- One of three wheels that carry a glass turntable in a microwave oven.
- Datum: the roller's own axis.
- Axle: 4 mm plastic pin with a snap barb; 6.6 mm free between the barb and the ring's shoulder.
- Runs on a painted steel floor; the tray's underside is 12 mm above that floor.
- Rolls on a circle of 100 mm radius, at a few turns a minute.
- Load: up to 48 N, when 4 kg of food and dish stand right over one roller with the tray.
- Inside the microwave field; boiling spills, fat up to 150 C, and the dishwasher.
- 900,000 a year.

Hot fat at 150 C and the microwave field rule out most cheap plastics and all metal. PPSU keeps its strength there, hardly heats in the field and survives the dishwasher.

The tray's height fixes the diameter at 12 mm. I make the roller 6 mm wide, which leaves 0.6 mm of end play on the axle. The bore is 4.3 mm, loose enough to turn with dried spill on the pin. The tray presses on the roller's top and the floor on its underside, so the 48 N goes straight through it and not into the axle; it needs no bush.

The tread is slightly crowned, 0.1 mm lower in radius at its ends, with 1 mm rounded edges. A crown helps twice: the roller follows its curved path without scrubbing on an edge, and the mould can part at the middle with draft both ways.

CAD program (CadQuery, mm):

```python
"""Roller."""

import cadquery as cq

ROLLER_D = 12
ROLLER_W = 6
AXLE_D = 4

r, bore, w = ROLLER_D / 2, AXLE_D / 2 + 0.15, ROLLER_W / 2

result = (
    cq.Workplane("XZ")
    .polyline([(bore, -w), (r - 0.1, -w), (r, 0), (r - 0.1, w), (bore, w)])
    .close()
    .revolve(360, (0, 0, 0), (0, 1, 0))
    # the outer rims, between the bore and the crown in radius
    .edges("%CIRCLE")
    .edges(cq.selectors.RadiusNthSelector(1))
    .fillet(1)
)
```
